A small lever is needed under each of the drone's ailerons, where the servo's rod takes hold.

Datum: the hinge line on the aileron's upper face. The rod's pin belongs 25 mm below it and 4 mm behind it. The aileron is a wooden wedge, and its lower face slopes 12.5° to the upper one. Two 2.2 mm screws, 16 mm long, come down through the wood from a 0.5 mm plate on top. They are 16 mm behind the hinge and 4.3 mm either side of the middle, where the wood is 10.5 mm thick. The rod ends in a clevis with a 2.2 mm gap and a 2 mm pin.

A stalled servo pulls or pushes with 33 N. The surface swings 20° up and 15° down, outdoors, all day. Twelve a year.

With 10.5 mm of wood and the plate on top, about 5 mm of each screw is left to hold the horn. So the foot is 6 mm thick and takes the thread itself; no nuts are needed in the airstream. The pilot holes are 1.7 mm and lean 12.5° to the foot, because the screws stand square to the aileron's upper face.

The foot is 14 × 14 mm, which spreads the rod's pull over the soft wood. From it a 2 mm blade leans forward to the pin's place, about 11.5 mm from the aileron's lower face. The blade fits the clevis with 0.2 mm to spare. Its eye is 2.1 mm, with 2 mm of material round it.

I print it solid in ASA, which stands sunlight, in 0.15 mm layers and foot down. The blade leans at about 45°, so it needs no support. The eye is then drilled to size, since play there becomes play in the aileron.

CAD program (CadQuery, mm):

```python
"""Aileron horn, drawn foot down as it is printed: z = 0 is the face that lies against the aileron's lower side,
z points away from the wood and y forward. The hinge line lies at y = -2.5, z = -13.8."""

import math
import cadquery as cq

PLY = 3  # thickness of the rib that closes the wing's tip
PILOT = 1.7
SIDES = (1, -1)  # upper, lower face of the wing
FOIL_AFT = (0.7, 0.056, -0.016)  # from here both faces run straight to the trailing edge
CHORD, TIP_CHORD, PANEL = 280, 226, 900
EDGE = 0.75
OUTER_SKIN = PANEL - PLY
SWEEP = math.degrees(math.atan2(CHORD - TIP_CHORD, OUTER_SKIN))
AILERON_X, AILERON = 430, (600, 56)  # from the panel's root; length, chord
HORN_SCREWS = [(4.3, -16), (-4.3, -16)]
HORN_T = 2
HORN_EYE = 2.1
BACKPLATE = (14, 10, 0.5)
AILERON_HORN = (-4, -25)


def tan(degrees):
    return math.tan(math.radians(degrees))


def foil_z(chord, side, y):
    """Height of the upper (1) or lower (-1) face of a wing section, on its straight part."""
    a, u, l = FOIL_AFT
    z = (u if side > 0 else l) * chord
    return side * EDGE + (z - side * EDGE) * (y + chord) / (chord - a * chord)


def chord_at(x):
    return CHORD - x * tan(SWEEP)


AILERON_Y = -chord_at(AILERON_X) + AILERON[1]
AILERON_TOP, AILERON_BOTTOM = (foil_z(chord_at(AILERON_X), side, AILERON_Y) for side in SIDES)
AILERON_SLOPE, AILERON_RISE = (math.degrees(math.atan2(abs(z) - EDGE, AILERON[1])) for z in (AILERON_TOP, AILERON_BOTTOM))
AILERON_ANGLE = AILERON_SLOPE + AILERON_RISE
AILERON_CORNER = (-(AILERON[1] + 0.7), -2 * EDGE)  # lower corner of the trailing edge
HORN_Y = HORN_SCREWS[0][1]


def horn(hole, foot):
    """Stands on z = 0 with its foot behind the hinge and leans forward to its hole."""
    radius = 3
    front, back = (HORN_Y + 7, 0), (HORN_Y - 7, foot)

    def rim(angle):
        return hole[0] + radius * math.cos(angle), hole[1] + radius * math.sin(angle)

    def touch(point, turn):
        """Where the line from a point touches the rim around the hole."""
        dy, dz = point[0] - hole[0], point[1] - hole[1]
        return rim(math.atan2(dz, dy) + turn * math.acos(radius / math.hypot(dy, dz)))

    base = (
        cq.Workplane("XY", origin=(0, HORN_Y, 0))
        .box(BACKPLATE[0], 14, foot, centered=(True, True, False))
        .edges("|Z")
        .fillet(2)
    )
    web = (
        cq.Workplane("YZ")
        .moveTo(HORN_Y - 7, 0)
        .lineTo(*front)
        .lineTo(*touch(front, 1))
        .threePointArc(rim(math.radians(45)), touch(back, -1))
        .lineTo(*back)
        .close()
        .moveTo(*hole)
        .circle(HORN_EYE / 2)
        .extrude(HORN_T / 2, both=True)
    )
    return base.union(web)


UNDER_AILERON = (
    cq.Location((0, *AILERON_CORNER))
    * cq.Location((0, 0, 0), (1, 0, 0), -AILERON_ANGLE)
    * cq.Location((0, AILERON[1] + 1.5, 0))
    * cq.Location((0, 0, 0), (0, 1, 0), 180)
)
AILERON_HORN_HOLE = (UNDER_AILERON.inverse * cq.Location((0, *AILERON_HORN))).toTuple()[0][1:]
AILERON_HORN_SCREWS = [UNDER_AILERON.inverse * cq.Location((x, y, 0)) for x, y in HORN_SCREWS]

result = horn(AILERON_HORN_HOLE, 6)
pilot = cq.Workplane("XY").cylinder(40, PILOT / 2).val()
for screw in AILERON_HORN_SCREWS:
    result = result.cut(cq.Workplane(obj=pilot.moved(screw)))
```
